When a kettle with 1.2 L in it is tipped, water pushes on its lid with about 1.4 N; allow 2 N. Your part holds the lid in, yet lets a hand pull it off and push it back.

Heights are from the top of the neck. The neck's bore is 77 mm; its rolled bead ends 4.5 mm down in a lower edge of 1.5 mm radius, and there is free space beneath. The lid's skirt fits inside the bore, 10 mm deep, with two opposite notches 5.5 mm wide. The lid's flat centre has its underside at +8.5 mm. An M4 screw clamps your part there against an 11 mm boss, and a cup's rim supports it from below at radius 22 through seats 12.3 mm wide.

Wet friction may be as low as 0.15. It must enter the bore without being squeezed by hand, and it lives in steam. 200,000 a year.

Hard 301 strip stays springy in steam, so a single leaf 0.6 mm thick does the job. It is blanked along the grain, formed on a multi-slide and buffed at its edges.

The back is 12 mm wide, clamped in the middle and resting on the cup's rim. At each end a leg 4.5 mm wide turns down through its notch to a nose that reaches 39.1 mm from the axis, 0.6 mm under the bead.

Each leg is formed 3 degrees open. Over a 13.5 mm lever that is 0.7 mm of preload, at roughly 5 N/mm, so about 3.5 N a leg. With 25 degree ramps and friction of 0.15, the two hold about 5 N.

Free, the tips span about 76.5 mm, so they enter the 77 mm bore by themselves. The ramps are the same both ways. Bends are at least 2.4 mm inside, four thicknesses, which hard strip needs.

The part in FreeCAD (millimetres):

```python
"""Lid spring, drawn as seated, with its legs pressed in. Each leg is formed 3 degrees further open than drawn."""

from math import copysign, cos, radians, sin, tan

import FreeCAD as App
import Part
from FreeCAD import Vector

SHEET = 0.5  # the lid's sheet
NECK_R = 38.5
NECK_ROLL = 1.5
LIP_DEPTH = 4.5
LID_R = 43
WELL_Z = 9
SKIRT_DEPTH = 10
SCREW_HOLE = 4.3
SPRING_T, SPRING_WIDTH, SPRING_BEND, SPRING_Z = 0.6, 12, 3, WELL_Z - SHEET
LEG_R, LEG_WIDTH, LEG_CORNER, NOSE_R, NOSE_RAMP = 36.7, 4.5, 1, 39.4, 25  # the nose's ramp and its lead-in have one angle
BEAD_TOUCH = Vector(
    NECK_R + NECK_ROLL - NECK_ROLL * cos(radians(NOSE_RAMP)),
    NECK_ROLL - LIP_DEPTH - NECK_ROLL * sin(radians(NOSE_RAMP)),
    0,
)
NOSE_SLOPE = tan(radians(NOSE_RAMP))
NOSE_Z, TIP_Z = BEAD_TOUCH.y - (NOSE_R - BEAD_TOUCH.x) / NOSE_SLOPE, 0.3 - SKIRT_DEPTH
SPRING = [(NOSE_R - (NOSE_Z - TIP_Z) * NOSE_SLOPE, TIP_Z, 0), (NOSE_R, NOSE_Z, SPRING_BEND),
          (LEG_R, NOSE_Z + (NOSE_R - LEG_R) / NOSE_SLOPE, SPRING_BEND), (LEG_R, SPRING_Z, SPRING_BEND)]


def beside(corners, gap):
    """The corners of the parallel line, that far to the left."""
    points = [Vector(x, y, 0) for x, y, radius in corners]
    ways = [(b - a).normalize() for a, b in zip(points, points[1:])]
    moved = []
    for point, corner, come, go in zip(points, corners, ways[:1] + ways, ways + ways[-1:]):
        point = point + Vector(0, 0, gap).cross(come + go) * (1 / (1 + come.dot(go)))
        moved.append((point.x, point.y, corner[2] and corner[2] - copysign(1, come.cross(go).z) * gap))
    return moved


def rounded_face(corners):
    """A flat face in XY, each corner rounded to its radius."""
    points = [Vector(x, y, 0) for x, y, radius in corners]
    bends = []
    for before, point, after, corner in zip(points[-1:] + points, points, points[1:] + points[:1], corners):
        radius = corner[2]
        come, go = (point - before).normalize(), (after - point).normalize()
        half_turn = come.getAngle(go) / 2
        setback = radius * tan(half_turn)
        middle = point + (go - come).normalize() * (radius / cos(half_turn) - radius)
        bends.append((radius, point - come * setback, middle, point + go * setback))
    edges = []
    for (radius, start, middle, end), following in zip(bends, bends[1:] + bends[:1]):
        if radius:
            edges.append(Part.Arc(start, middle, end).toShape())
        edges.append(Part.LineSegment(end, following[1]).toShape())
    return Part.Face(Part.Wire(edges))


def section(corners, thickness):
    """A cut through sheet metal that lies on the left of the line."""
    face = rounded_face(corners + beside(corners, thickness)[::-1])
    face.rotate(Vector(0, 0, 0), Vector(1, 0, 0), 90)
    return face


def both_ends(corners):
    """The corners, then their mirror images across x = 0."""
    return corners + [(-x, y, radius) for x, y, radius in reversed(corners)]


def spring_outline(reach):
    """The spring from above: a wide back, and narrow legs that reach so far."""
    height = 4 * SKIRT_DEPTH
    back = LEG_R - SPRING_BEND
    chamfer = (SPRING_WIDTH - LEG_WIDTH) / 2 + 0.5
    upper = both_ends([
        (reach, LEG_WIDTH / 2, LEG_CORNER),
        (back - 0.5, LEG_WIDTH / 2, LEG_CORNER),
        (back - chamfer, SPRING_WIDTH / 2, LEG_CORNER),
    ])
    lower = [(-x, -y, radius) for x, y, radius in upper]
    face = rounded_face(upper + lower)
    face.translate(Vector(0, 0, -height / 2))
    return face.extrude(Vector(0, 0, height))


profile = section(both_ends(SPRING), SPRING_T)
profile.translate(Vector(0, -SPRING_WIDTH, 0))
spring = profile.extrude(Vector(0, 2 * SPRING_WIDTH, 0)).common(spring_outline(LID_R))
tip_edges = [e for e in spring.Edges if e.Length < 2 * SPRING_T and e.CenterOfMass.z < TIP_Z + 1]
spring = spring.makeFillet(LEG_CORNER, tip_edges)
spring = spring.cut(Part.makeCylinder(SCREW_HOLE / 2, 2 * SKIRT_DEPTH))

result = spring
Part.show(result)
```
